Design the spring that holds one wire in a rail terminal. There are four in a block, so 20,000,000 a year.

Take x from the back of a copper tongue and y from the top of the copper base below it. The tongue is 1 mm thick and stands upright to y = 7.9; above y = 6.8 it is 2.5 mm wide. From y = 7.9 its tip leans back 60°, to x = -1.3 and y = 10. The spring must pass over this tip at assembly, and is then kept from riding up by it. The wire, up to 2.4 mm across, comes down on its far side, from x = 1 outward. Pull it against the tongue at about y = 7.4, and hold a 2.5 mm² wire against 50 N.

A 3.5 x 0.5 mm screwdriver comes down between x = -2.3 and -5.9 and pushes toward the tongue to open the clamp. A fixed post fills x = -0.6 to -3.1, y = 1.4 to 6.9, but below y = 4 it reaches only x = -2.7. On both sides of the wire, a ledge at y = 6.8, falling to 6.4 between x = 1.8 and 3.8, can carry a sliding end. The chamber is 4.4 mm across. Its plastic creeps at 105 °C, so it must not carry the clamping force.

Because the plastic may not carry the force, the spring closes on itself round the tongue. It is a loop of stainless spring steel 301, 0.35 mm thick and 4 mm wide, punched flat and then formed.

One leg lies on the tongue's back. The loop passes round the post, and the other leg crosses over the tongue through a window 2.7 mm wide and 4 mm long. A 2.4 mm wire, the 1 mm tongue and the 0.35 mm leg need 3.75 mm of that length, which leaves 0.25 mm. The crossing leg is bowed, and at the window's back end its underside dips 0.1 mm below the top of the first leg's shoulders. A window cut only down to the shoulders would leave a lip there and just 3.4 mm clear, 0.35 mm too little, so it is punched right through over the full 4 mm. The window's far edge pulls the wire against the copper. It is left sharp to bite, since friction alone is unlikely to hold 50 N; a pull test must confirm it.

A nib on the first leg, 2.5 mm wide and 0.8 mm high, stands in the window and hooks the loop shut. The bow has a 1.4 mm inside radius, four times the thickness. A cut-out on each side of it widens from 1.2 to 2.8 mm and spreads the bending into the legs.

The program draws the spring as it sits shut on the tongue. Formed to that shape, it would press with no force when shut. So the bow is formed 20° more open, in strip with a yield of at least 1800 MPa, and pre-set at assembly by one stroke to the post, which leaves 5° of preload.

CAD program (build123d, mm):

```python
"""Cage spring, as it sits shut on the tongue.

x runs from the tongue's back, y from the shoulders of the first leg, 7.15 above the top of the copper base, and z across.
The bow is formed 20 degrees more open than drawn here, and pre-set at assembly by one stroke to the post, which leaves 5.
"""

from build123d import *

BAR_T = 1
TIP_W = 2.5
SPRING_T = 0.35
BOW_R = 1.4
CONTACT_LEG = 5.35
SPRING_W, WINDOW_W, WINDOW_L, NIB_L = 4, 2.7, 4, 0.8
SPRING_PATH = [CONTACT_LEG, (-165, BOW_R), 0.5, (20, 2.8), 2.1, (-111, BOW_R), 0.5, (-25, 12), 1.1]  # bow, back, nose, window leg
RELIEF = [(0.6, 0.4, 0.4), (1.4, 3.2, 0.4)]  # half a cut-out on each side of the bow, which spreads the bending into the legs


def mirrored(corners):
    return [(-x, *rest) for x, *rest in reversed(corners)]


def both_sides(corners):
    return corners + mirrored(corners)


def profile(corners):
    """A face with rounded corners."""
    with BuildSketch() as sketch:
        with BuildLine():
            FilletPolyline([c[:2] for c in corners], radius=[(*c, 0)[2] for c in corners], close=True)
        make_face()
    return sketch.sketch


def middle_line(start, heading, path, thickness):
    """The middle of a bent strip, through straights and bends (angle, inside radius), and the points between them."""
    with BuildLine() as line:
        points, way = [Vector(start)], Vector(1, 0).rotate(Axis.Z, heading)
        for step in path:
            at = points[-1]
            edge = JernArc(at, way, step[1] + thickness / 2, step[0]) if isinstance(step, tuple) else Line(at, at + way * step)
            points, way = [*points, edge @ 1], edge % 1
    return line.line, points


def strip(start, heading, path, thickness):
    """The section of a bent strip."""
    with BuildSketch() as section:
        trace(middle_line(start, heading, path, thickness)[0], thickness)
    return section.sketch


SPRING_LINE, (SHOULDER, BOW_START, BOW_END, _, _, NOSE_START, NOSE_END, *_) = middle_line((-SPRING_T / 2, 0), -90, SPRING_PATH, SPRING_T)

with BuildPart() as spring:
    with BuildSketch():
        add(strip(SHOULDER, -90, SPRING_PATH, SPRING_T))
    extrude(amount=SPRING_W / 2, both=True)
    for root, end in ((BOW_START, SHOULDER), (BOW_END, NOSE_START)):
        with BuildSketch(Plane(root, x_dir=(0, 0, 1), z_dir=Vector(0, 0, 1).cross(end - root))):
            add(profile(both_sides(RELIEF)))
        extrude(amount=2 * SPRING_T, both=True, mode=Mode.SUBTRACT)
    # The tongue's tip stands in the window, whose far edge pulls the wire against it.
    # The cut reaches below the bowed leg at both ends, and spares the shoulders of the first leg between them.
    window = [(BAR_T - WINDOW_L, -SPRING_T), (-2 * SPRING_T, 0), (SPRING_T, 0), (BAR_T, -SPRING_T), (BAR_T, BOW_R), (BAR_T - WINDOW_L, BOW_R)]
    with BuildSketch():
        add(profile(window))
    extrude(amount=WINDOW_W / 2, both=True, mode=Mode.SUBTRACT)
    # The nib hooks the cage shut, and bears on the back of the tip.
    Box(SPRING_T, NIB_L, TIP_W, align=(Align.MAX, Align.MIN, Align.CENTER))

result = spring.part
```
